The pod of a small cargo aircraft needs a tail end that leads its cooling air out and closes the shape. Take the rear face of the tail bulkhead as datum, with heights from the pod's parting line. The outline at the datum is 94 mm wide, 40 mm up and 61 mm down. Its outer 1.5 mm is the pod's shells, which surround the bulkhead and end flush with its rear face. The air comes through an opening in the bulkhead 36 mm wide and 20 mm high, centred 14 mm up. At 64 mm behind it, an outlet grille 32 mm wide, 13 mm up and 18 mm down is bonded on. A metal plate 3 mm thick, with the same air opening as the bulkhead and screw heads 2.2 mm high, covers the bulkhead's rear face to within 7.5 mm of the pod's surface, and must stay clear. The rear leg's fairing is trimmed to pass 0.5 mm under the surface. Only air loads act. It lives outdoors, and 150 are needed a year.

The joint decides how this is made. The plate takes most of the bulkhead, so glue has only the outer 7 mm, of which the shells' ends take 1.5 mm. That calls for a flange turned inwards at the cone's wide end, which a sheet formed over a buck couldn't have and still come off. I print the cone in tough resin and paint it.

The flange is 7 mm wide, measured square to the pod's surface, and a little under 2 mm thick, and its opening lets the plate and its screws stand inside the cone. Its outer 1.5 mm faces the ends of the pod's shells, which leaves 5.5 mm on the bulkhead. Behind it the wall is 1.5 mm, enough where only air presses. The outside carries on the pod's curves down to the grille. The small end is left fully open, so the cone itself doesn't throttle the air and the grille bonds to its rim. The length is 64 mm, less a 0.15 mm glue line at the bulkhead.

The cone is lowest at its wide end, where the bulkhead is closed. Without a drain, rain that blows in through the grille would stand over 40 mm deep against the bulkhead. A 4 mm hole through the underside lets it out, 5 mm behind the datum and 12 mm to one side of the middle, where it clears the flange and the leg's fairing. About 2 mm of water stays in the corner behind the flange, whose lip stands 5 mm high there.

The part in CadQuery (millimetres):

```python
"""Tail cone. y points forward and z up from the parting line; the bulkhead's rear face is at y = -502."""

import math
import cadquery as cq

bond = 0.15
thick_ply = 4
pod_rows = ((-566, 16, 13, 18, 2, 2), (-510, 44, 37, 56, 2.1, 2.2), (-440, 66, 59, 92, 2.2, 2.4), (-340, 84, 80, 126, 2.3, 2.7), (-200, 98, 100, 153, 2.4, 3),
            (0, 108, 113, 166, 2.5, 3.4), (200, 109, 110, 168, 2.6, 3.5), (400, 106, 91, 164, 2.6, 3.5), (510, 98, 66, 150, 2.6, 3.2))
pod_wall = 1.5
pod_draft = 0.06  # slope at the parting
cone_y = -500
drain_d, drain_x = 4, 12  # beside the leg's fairing
UP = cq.Vector(0, 0, 1)
AHEAD = cq.Vector(0, 1, 0)
AFT = cq.Vector(0, -1, 0)


def between(rows, at):
    """The row at that station, on curves that pass through the given rows and never overshoot them."""
    steps = [b[0] - a[0] for a, b in zip(rows, rows[1:])]
    rates = [[(v - u) / h for u, v in zip(a, b)] for a, b, h in zip(rows, rows[1:], steps)]
    slopes = [rates[0], *([2 * p * q / (p + q) if p * q > 0 else 0 for p, q in zip(a, b)] for a, b in zip(rates, rates[1:])), rates[-1]]
    k = sum(r[0] <= at for r in rows) - 1
    if not 0 <= k < len(steps):
        end = 0 if k < 0 else -1
        return [v + s * (at - rows[end][0]) for v, s in zip(rows[end], slopes[end])][1:]
    t, h = (at - rows[k][0]) / steps[k], steps[k]
    return [(1 + 2 * t) * (1 - t) ** 2 * a + t * (1 - t) ** 2 * h * p + t * t * (3 - 2 * t) * b + t * t * (t - 1) * h * q for a, b, p, q in zip(rows[k], rows[k + 1], slopes[k], slopes[k + 1])][1:]


def spaced(first, last, count):
    return [first + (last - first) * k / (count - 1) for k in range(count)]


def spline(point, count):
    """A smooth edge through point(t), t from 0 to 1."""
    ends = [(point(t + 0.001) - point(t - 0.001)) * 500 for t in (0, 1)]
    return cq.Edge.makeSpline([point(t) for t in spaced(0, 1, count + 1)], tangents=ends, parameters=spaced(0, 1, count + 1), scale=False)


def drafted(half, high, z, draft):
    """The half width that leaves the parting at the draft's slope."""
    return half - draft * z * (1 - z / high)


def oval(t, side, y, half, top, bottom, full_top, full_bottom, draft=pod_draft):
    """A point of a section of the pod, from its left to its right rim."""
    high, power = (top, full_top) if side > 0 else (bottom, full_bottom)
    c, s = math.cos(math.pi * t), math.sin(math.pi * t)
    r = (abs(c) ** power + abs(s) ** power) ** (-1 / power)
    return cq.Vector(-drafted(half, high, high * r * s, draft) * r * c, y, side * high * r * s)


def hull_point(station, t, side):
    """t runs from rim to rim of the upper (1) or lower (-1) half."""
    return oval(t, side, station, *between(pod_rows, station))


def under(station, t, side, depth):
    """The point of that section which lies depth under the surface."""
    along = hull_point(station + 0.5, t, side) - hull_point(station - 0.5, t, side)
    normal = along.cross(hull_point(station, t + 1e-6, side) - hull_point(station, t - 1e-6, side)).normalized() * side
    cut = UP * (2 * t - 1) ** 2  # the way a trimmed rim faces
    inward = normal - AHEAD * normal.dot(AHEAD) - cut * normal.dot(cut)
    return hull_point(station, t, side) + inward * (depth / inward.dot(normal))


def outline(station, depth=0):
    return cq.Wire.assembleEdges([spline(lambda t: under(station, t, side, depth), 16) for side in (1, -1)])


def body(stations, depth=0):
    return cq.Solid.makeLoft([outline(s, depth) for s in stations])


half_ply = thick_ply / 2
shell_end = cone_y - half_ply
cone_end = pod_rows[0][0]

opening = cq.Solid.extrudeLinear(outline(shell_end, 7), [], AFT * 3)
drain = cq.Workplane("XY", origin=(drain_x, shell_end - 5, -55)).cylinder(20, drain_d / 2)

result = (
    cq.Workplane(obj=body(spaced(cone_end, shell_end - bond, 5)))
    .cut(cq.Workplane(obj=body(spaced(cone_end - 1, shell_end - 2, 5), pod_wall)))
    .cut(cq.Workplane(obj=opening))  # leaves a flange for the bond
    .cut(drain)  # drains the low corner behind the flange
)
```
